Design the toothed wheel that drives a rubber track on a 1.6-tonne demolition machine. Sixty are needed a year.

The track has a 72 mm pitch, held by steel cords 11.5 mm outside its inner face. Between its steel cores are windows 42 mm long and 24 mm wide. The track is 20 mm thick over its treads. Twelve pitches go round the wheel.

The wheel is clamped between a travel hub's flange and a drum, both 200 mm across where they touch it, by nine M10 screws on a 176 mm circle. The hub's 150 mm barrel passes through it.

The hub gives 900 N m at up to 50 rpm, in both directions. Concrete grit and water get between wheel and track all the time. A fitter must be able to change the wheel on site.

Twelve pitches of 72 mm make a pitch radius of 137.5 mm at the cords. Take off 11.5 mm and the wheel's body has a radius of 126 mm, on which the track's inner face lies.

Grit decides the material: wear steel of 450 HB, which needs no heat treatment after cutting. Plasma cutting suits a flat plate of 19.05 mm, and leaves 2.5 mm a side in the track's windows. Cast or hobbed teeth would gain nothing on a rubber track.

The teeth rise 16 mm, so they stay inside the 20 mm track, and taper to a rounded tip that enters the window freely. If one tooth takes everything, 900 N m / 0.1375 m = 6.5 kN acts on a root of 30 × 19 mm, about 11 MPa in shear. It pulls at the cords, 11.5 mm above the root, and so bends the tooth with about 26 MPa, which is still little for this steel. The rest is allowance for wear.

The 152 mm bore clears the hub, and nine 11 mm holes take the screws. These holes are narrower than the plate is thick, which is too small for plasma, so they are drilled with cobalt drills.

CAD program (build123d, mm):

```python
"""Sprocket."""

import math
from build123d import *

T19 = 19.05
CLEAR = {3: 3.2, 4: 4.5, 5: 5.5, 6: 6.6, 8: 9, 10: 11, 12: 13.5, 16: 17.5, 20: 22}
DRUM_R = 126
SPROCKET_TEETH = 12
HUB_D = 150
HUB_CIRCLE = 88
HUB_SCREWS = 9


def polar(radius, angle):
    return radius * math.cos(math.radians(angle)), radius * math.sin(math.radians(angle))


def circle_of(radius, count, first=0):
    return [polar(radius, first + k * 360 / count) for k in range(count)]


def outline(corners):
    """A face through corners (x, y), or (x, y, radius) where they are rounded."""
    with BuildSketch() as sketch:
        with BuildLine():
            Polyline([c[:2] for c in corners], close=True)
        make_face()
        for x, y, radius in (c for c in corners if len(c) == 3):
            fillet(sketch.vertices().sort_by_distance((x, y, 0))[0], radius)
    return sketch.sketch


def holes(d, spots, plane=Plane.XY, depth=None):
    with Locations(plane), Locations(*spots):
        Hole(d / 2, depth)


tooth = outline([(DRUM_R - 6, -18), (DRUM_R + 16, -7, 4), (DRUM_R + 16, 7, 4), (DRUM_R - 6, 18)])
with BuildPart() as piece:
    with BuildSketch():
        Circle(DRUM_R)
        with PolarLocations(0, SPROCKET_TEETH, 180):
            add(tooth)
    extrude(amount=T19)
    holes(HUB_D + 2, [(0, 0)])
    holes(CLEAR[10], circle_of(HUB_CIRCLE, HUB_SCREWS))

result = piece.part
```
